One pedal locks all four castors of a hospital stand. It turns the rear lock shaft; this part passes the movement to the front one.

Requirements, from the centre of the rear pin:

- Both shafts have cranks of 20 mm radius. Their pins are 6 mm in diameter and 540 mm apart, and turn through 25° together.
- Each pin has 6 mm between crank face and screw head.
- A base plate lies 13 mm above the pin centres.
- Treading the pedal pulls the part. If the front castors jam, 1,350 N at the tread's far edge, 100 mm from the shaft, gives 1,350 x 100 / 20 = 6.8 kN.
- Releasing the lock pushes it with up to 400 N.
- Floor-cleaning water reaches it.
- Quantity: 100 a year.

Pull sets the strength and push sets the stiffness. A flat bar does both: 18 mm wide, 4.76 mm thick, with round ends, laser-cut from S235 plate and zinc-plated against cleaning water. It needs no bends or welds.

Across a hole, (18 - 6.1) x 4.76 = 57 mm² carries 6.8 kN at 119 MPa. The pin bears on the hole at 6,750 / (6 x 4.76) = 236 MPa, about the yield strength, which the hole's edge can take in a rare jam. On release the bar is a slender strut. It would buckle at π² x 210,000 x 162 / 540² = 1,150 N, nearly three times the push.

The thickness leaves over 1 mm of side play on the 6 mm shoulders, and the 9 mm half-width passes under the base plate. The holes are 6.1 mm, so little pedal travel is lost.

The model, in CadQuery:

```python
"""Lock link. The origin lies midway between the pins, on the face toward the screw heads; the rear pin is at y = 270."""

import cadquery as cq

PLATE_5 = 4.76
CASTOR_Y = 270

link = (
    cq.Workplane("YZ")
    .slot2D(2 * CASTOR_Y + 18, 18)
    .pushPoints([(-CASTOR_Y, 0), (CASTOR_Y, 0)])
    .circle(6.1 / 2)
    .extrude(PLATE_5)
)

result = link
```
